At the left wing tip of a drone, one part must close the wing and carry the winglet. In aircraft coordinates (x forward, y left, z up) the ASA skins end at y = 1080, where their insides run from x = −238 to −442 and are some 21 mm apart at most. The last rib's outer face is at y = 1051.

A 14 mm carbon spar, swept 22.5 degrees, ends at x = −300, y = 1070, z = 3; skins and spar shift by up to 3 mm in the sun. The winglet, up to 15 mm thick, has its middle plane at y = 1093. Its two M4 screws sit at x = −280, z = 4 and x = −373, z = 1, in 8 mm bushes that reach in to y = 1084 and 1083. It pulls sideways with 12 N, 130 mm up. We build 200 a year.

Skins, spar and winglet all meet here, and the shape differs on every face. At 200 a year it is printed in ASA, which grows with the skins and needs no mould.

A plug reaches 10 mm into the skins and is bonded there. A 20 mm boss runs on to the rib and forms a socket for the spar. Its 14.4 mm bore lets the spar slide, with 3 mm free beyond the end, so the cap takes support from the spar without being pushed off by it.

The outer face is cut to the winglet's own curve, so the winglet bears along most of the edge. Its 1.6 N m on a lever of about 10 mm pulls roughly 80 N on each screw. Threaded inserts take that in the thick places between three lightening pockets. The cap is printed nose up, and the insert seats are drilled afterwards.

The model, in CadQuery:

```python
"""Left tip cap. Bonded into the skins and to the tip rib; its socket hands the winglet's load to the spar."""

import math
import cadquery as cq

SIDES = (1, -1)  # upper and lower
PLY = 3
GLUE, SEAM, PLAY = 0.1, 0.09, 0.2  # bond line on a frame; half the bond line between two skins; play in a laser-cut or printed seat
LEAD_X, LEAD_SWEEP, TRAIL_X, TRAIL_SWEEP = 385, 30, -70, 19  # where the edges meet the centreline, and their sweep
ROOT_Y, ROOT_GAP, TIP_Y = 235, 0.4, 1080
WING_Y = ROOT_Y + ROOT_GAP
SECTION = {1: (0.17, 0.21, 0.12, 0.05), -1: (0.11, 0.09, 0.10, 0.11)}  # shape factors of the reflexed 11 % section, above and below
TRAIL_HALF, WING_SKIN = 0.2, 0.75  # no washout: two degrees of up elevon trim it in cruise
SPAR_X, SPAR_Z, SPAR_SWEEP, SPAR_D, SPAR_L = 45.5, 3, 22.5, 14, 903  # at the root, where it is mitred
SPAR_BOSS, SPAR_SLIDE = 20, 3  # the tip cap's socket, and the room beyond the spar's end
TIP_RIB_Y = 1048  # y of the inner face
RIB_NOSE, RIB_TAIL = 3, 30  # a rib stops this far from the leading and the trailing edge
CAP_PLUG, CAP_POCKETS = 10, [(-258, 22, 9), (-338, 54, 10), (-395, 26, 4)]  # the tip cap reaches this far into the skins; its pockets
WINGLET_Y = 1093
WINGLET_ROWS = [(-31, -285, -385, 5), (-25, -268, -425, 10), (-12, -253, -446, 13), (8, -240, -453, 15), (30, -253, -458, 15),
                (140, -326, -485, 12), (255, -401, -513, 8), (269, -412, -516, 7), (275, -424, -511, 4)]
WINGLET_SCREWS = [(-280, 4), (-373, 1)]
WINGLET_SKIN = 0.4
BUSH_D = 8
BUSH_L = 15
INSERT = (5, 6, 4)  # seat, length and thread of the inserts for the winglet's screws


def tan(degrees):
    return math.tan(math.radians(degrees))


def cos(degrees):
    return math.cos(math.radians(degrees))


def sin(degrees):
    return math.sin(math.radians(degrees))


def smooth(table, at):
    """The row of a table at any value of its first column, on curves that pass through its rows and never overshoot them."""
    def slope(i, c):
        p, q = ((table[k + 1][c] - table[k][c]) / (table[k + 1][0] - table[k][0]) for k in (max(i - 1, 0), min(i, len(table) - 2)))
        return 2 * p * q / (p + q) if p * q > 0 else 0

    k = min(max(sum(row[0] <= at for row in table) - 1, 0), len(table) - 2)
    a, b = table[k], table[k + 1]
    h = b[0] - a[0]
    t = (at - a[0]) / h
    return [(1 + 2 * t) * (1 - t) ** 2 * a[c] + t * (1 - t) ** 2 * h * slope(k, c) + t * t * (3 - 2 * t) * b[c] + t * t * (t - 1) * h * slope(k + 1, c) for c in range(1, len(a))]


def block(x, y, z):
    """A box between two values on each axis."""
    return (
        cq.Workplane("XY")
        .box(abs(x[1] - x[0]), abs(y[1] - y[0]), abs(z[1] - z[0]), centered=False)
        .translate((min(x), min(y), min(z)))
    )


def bore(plane, d, start, end):
    """A cylinder along the normal of a plane."""
    return cq.Workplane(plane).workplane(offset=start).circle(d / 2).extrude(end - start)


def lead(y):
    return LEAD_X - y * tan(LEAD_SWEEP)


def trail(y):
    return TRAIL_X - y * tan(TRAIL_SWEEP)


def ordinate(share, y, side):
    """Height of the wing section over the chord plane, or depth under it, at a share of its chord."""
    s = min(max(share, 0), 1)
    shape = sum(math.comb(3, i) * k * s ** i * (1 - s) ** (3 - i) for i, k in enumerate(SECTION[side]))
    return (lead(y) - trail(y)) * math.sqrt(s) * (1 - s) * shape + TRAIL_HALF * s


def wing_height(x, y, side):
    return ordinate((lead(y) - x) / (lead(y) - trail(y)), y, side)


def wing_half(side, out=0.0, span=(ROOT_Y - 5, TIP_Y + 15), foot=6):
    """The left wing above or below its chord plane, grown by out from the inside of the skin, on a foot past that plane."""
    sections, steps = [], [i / 20 for i in range(21)]
    for y in span:
        def point(t):
            return cq.Vector(lead(y) - t * t * (lead(y) - trail(y)), y, side * ordinate(t * t, y, side))

        curve = [cq.Vector(lead(y) + out / cos(LEAD_SWEEP), y, 0)]
        for t in steps[1:]:
            way = (point(min(t + 0.001, 1)) - point(t - 0.001)).normalized()
            curve.append(point(t) + cq.Vector(way.z, 0, -way.x) * (side * out * math.hypot(1, way.z * tan(LEAD_SWEEP))))
        edge = [curve[-1], *([cq.Vector(trail(y) - out, y, 0)] if out > 0 else [])]
        under = [*edge, cq.Vector(edge[-1].x, y, -side * foot), cq.Vector(curve[0].x, y, -side * foot), curve[0]]
        sections.append(cq.Wire.assembleEdges([cq.Edge.makeSpline(curve, parameters=steps), *cq.Wire.makePolygon(under).Edges()]))
    return cq.Workplane(obj=cq.Solid.makeLoft(sections, True))


def spar_axis():
    return cq.Plane((SPAR_X, WING_Y, SPAR_Z), (cos(SPAR_SWEEP), sin(SPAR_SWEEP), 0), (-sin(SPAR_SWEEP), cos(SPAR_SWEEP), 0))


def winglet_half(share, z):
    """Half the thickness of a winglet inside its skins."""
    return (smooth(WINGLET_ROWS, z)[2] / 2 - WINGLET_SKIN) * 2.6 * math.sqrt(share) * (1 - share) + TRAIL_HALF * share


def winglet_x(share, z):
    front, back, _ = smooth(WINGLET_ROWS, z)
    return front + (back - front) * share


def winglet_curve(z, out):
    """One face of a winglet that lies flat, its height along y, grown by out from the inside of the skin."""
    def point(t):
        return cq.Vector(winglet_x(t * t, z), z, winglet_half(t * t, z))

    curve = [point(0) + cq.Vector(out, 0, 0)]
    for t in (i / 10 for i in range(1, 11)):
        way = (point(t) - point(t - 0.001)).normalized()
        curve.append(point(t) + cq.Vector(way.z, 0, -way.x) * out)
    return cq.Edge.makeSpline(curve, parameters=list(range(11)))


WINGLET_STATIONS = (-31, -28, -23, -16, -7, 3, 15, 30, 50, 80, 120, 160, 200, 228, 246, 258, 266, 271, 275)


def winglet_side(out=0.0, foot=6):
    """A winglet on one side of its middle plane, on a foot past that plane."""
    sections = []
    for z in WINGLET_STATIONS:
        curve = winglet_curve(z, out)
        nose, tail = curve.startPoint(), curve.endPoint()
        edge = [tail, *([tail - cq.Vector(out, 0, 0)] if out > 0 else [])]
        under = [*edge, cq.Vector(edge[-1].x, z, -foot), cq.Vector(nose.x, z, -foot), nose]
        sections.append(cq.Wire.assembleEdges([curve, *cq.Wire.makePolygon(under).Edges()]))
    return cq.Solid.makeLoft(sections)


def frame_outline(y, start, end):
    """The outline of an upright plate that stands between two skins with its outer face at y, from start to end along it."""
    stations = [start + (end - start) * (1 - cos(180 * k / 24)) / 2 for k in range(25)]
    top, bottom = (
        [(u, side * (min(wing_height(u + du, y - w, side) for du in (-GLUE, GLUE) for w in (0, PLY)) - GLUE)) for u in stations]
        for side in SIDES
    )
    return (
        cq.Workplane("XZ", origin=(0, y, 0))
        .moveTo(*top[0])
        .spline(top[1:], includeCurrent=True)
        .lineTo(*bottom[-1])
        .spline(bottom[-2::-1], includeCurrent=True)
        .close()
    )


def bush_seat(x, z):
    """A spot face of the winglet's pad, from the middle plane."""
    front, back, _ = smooth(WINGLET_ROWS, z)
    return round(winglet_half((front - x) / (front - back), z) - 0.7, 1)


upper, lower = (
    wing_half(side, WING_SKIN, (TIP_Y + SEAM, WINGLET_Y - 2), 3).intersect(block((-500, 0), (TIP_Y, WINGLET_Y), (0, side * 50)))
    for side in SIDES
)
plug = (
    frame_outline(TIP_Y, trail(TIP_Y) + RIB_TAIL, lead(TIP_Y) - RIB_NOSE)
    .extrude(CAP_PLUG)
    .translate((0, SEAM, 0))
    .intersect(wing_half(1, -GLUE, foot=30))
    .intersect(wing_half(-1, -GLUE, foot=30))
)
cap = upper.union(lower).union(plug)

for x, long, high in CAP_POCKETS:
    middle = (wing_height(x, TIP_Y, 1) - wing_height(x, TIP_Y, -1)) / 2
    cap = cap.cut(cq.Workplane("XZ", origin=(x, TIP_Y + 2, middle)).slot2D(long, high).extrude(2 * CAP_PLUG))

boss = bore(spar_axis(), SPAR_BOSS, SPAR_L - 40, SPAR_L + 10).intersect(
    block((-500, 0), (TIP_RIB_Y + PLY + GLUE, TIP_Y - CAP_PLUG + 1), (-20, 20))
)
cap = cap.union(boss).cut(bore(spar_axis(), SPAR_D + 2 * PLAY, SPAR_L - 40, SPAR_L + SPAR_SLIDE))

winglet = winglet_side(WINGLET_SKIN).moved(cq.Location((0, WINGLET_Y - 0.05, 0), (1, 0, 0), 90))
cap = cap.cut(cq.Workplane(obj=winglet))

for x, z in WINGLET_SCREWS:
    seat = cq.Plane((x, WINGLET_Y + bush_seat(x, z), z), (1, 0, 0), (0, 1, 0))
    cap = cap.cut(bore(seat, BUSH_D + PLAY, -BUSH_L, 0)).cut(bore(seat, INSERT[0], -BUSH_L - INSERT[1] - 3, 0))

result = cap
```
